This is the body of a small hollow joint motor, 300 a year. It holds the stator and the rotor's front bearing true to a gear reducer.

Datum is the reducer's rear face, z toward the reducer. The reducer offers a 52 mm centring bore, free for 4 mm before its gear begins, a 54 × 1.5 mm O-ring in its face, and three M3 threads on a 62.5 mm circle at 60°, 180° and 300°. An end shield closes the rear at z = -34; its 56 mm spigot enters by 2 mm, and long screws through it draw the stack together.

Inside go a stator, 56 mm across, from z = -11 to -31; a ball bearing 20 × 32 × 7 with its front at -2.5; and a lip seal 19 × 27 × 4 with its front at +3, which holds back grease. Everything slides into a 70 mm bore. Peak motor torque is 1.3 N m, and the windings get hot.

Three bores and a spigot must share one axis, and heat must get out of the windings. That means a turned body in 6061.

The outside is 69 mm, 0.5 mm clear of the bore around it. A 51.96 mm spigot centres it in the reducer, and the flat face behind closes the O-ring. From the front come the 27 mm seal seat and a 1.5 mm web, then the bearing's seat from the rear, bored 16 µm under 32 mm for a press fit. Over 32 mm aluminium grows 0.37 µm per kelvin more than the steel ring, so this grip is gone at about 63 °C, which the body can reach round hot windings. The press fit alone won't do, so the ring is pressed in with a retaining compound good for 150 °C, which holds it when the grip is gone. The film is brushed on thinly, so that none gets into the balls, and a later change of bearing takes heat.

The 56 mm stator bore is open to the rear. A shoulder at z = -11 stops the stator, which is bonded in; 1.3 N m is little for that area. The last 2 mm of the same bore centre the end shield, so one cut aligns both.

Three 3.4 mm holes for the long screws run through the 6.5 mm wall, with 1.55 mm left on each side.

The part in FreeCAD (millimetres):

```python
"""Motor housing 20. The reducer's rear face, the brief's datum, is at z = -28 here."""

import math
import FreeCAD as App
import Part
from FreeCAD import Vector

CLEAR = {2: 2.4, 2.5: 2.9, 3: 3.4, 4: 4.5, 5: 5.5, 6: 6.6, 8: 9, 12: 13.5}
LEAD_IN = 0.5

pilot = 70
gear = 28
spigot, spigot_h = 52, 3
tie, tie_circle = 3, 62.5
stator, stator_h = 56, 20
bearing, seal, web = (20, 32, 7), (19, 27, 4), 1.5

PILOT_PLAY = 0.04
SEAT_GRIP = 0.016  # gone at about 63 C, so the bearing is pressed in with retaining compound
SHIELD_SPIGOT = 2
TIE_ANGLES = (60, 180, 300)

nose = spigot_h - gear  # front of the motor housing's spigot
front_bearing = nose - seal[2] - web
room = front_bearing - bearing[2]
iron = room - 1.5  # front of the stator
rear_bearing = iron - stator_h - 1
rear = rear_bearing - SHIELD_SPIGOT  # rear of the motor housing


def sin(a):
    return math.sin(math.radians(a))


def cos(a):
    return math.cos(math.radians(a))


def on_circle(circle, *angles):
    return [(circle / 2 * cos(a), circle / 2 * sin(a)) for a in angles]


def turned(profile):
    """Revolves corners (r, z) about the z axis."""
    points = [Vector(r, 0, z) for r, z in profile]
    face = Part.Face(Part.makePolygon(points + points[:1]))
    return face.revolve(Vector(0, 0, 0), Vector(0, 0, 1), 360)


def rounds(points, d, start, end):
    """Cylinders between two heights."""
    return [Part.makeCylinder(d / 2, end - start, Vector(x, y, start)) for x, y in points]


def motor_housing_profile():
    """Outside from front to rear, then the inside from rear to front."""
    r, spigot_r, seal_r, web_r = pilot / 2 - 0.5, (spigot - PILOT_PLAY) / 2, seal[1] / 2, seal[1] / 2 - 0.75
    bearing_r, bore = (bearing[1] - SEAT_GRIP) / 2, stator / 2
    outside = [(spigot_r - LEAD_IN, nose), (spigot_r, nose - LEAD_IN), (spigot_r, -gear), (r - 0.3, -gear),
               (r, -gear - 0.3), (r, rear + 0.3), (r - 0.3, rear)]
    inside = [(bore + LEAD_IN, rear), (bore, rear + LEAD_IN), (bore, iron), (bore - 1.5, iron), (bore - 1.5, room),
              (bearing_r + LEAD_IN, room), (bearing_r, room + LEAD_IN), (bearing_r, front_bearing),
              (web_r, front_bearing), (web_r, nose - seal[2])]
    front = [(seal_r, nose - seal[2]), (seal_r, nose - LEAD_IN), (seal_r + LEAD_IN, nose)]
    return outside + inside + front


part = turned(motor_housing_profile())
part = part.cut(rounds(on_circle(tie_circle, *TIE_ANGLES), CLEAR[tie], rear, 0))

result = part
Part.show(result)
```
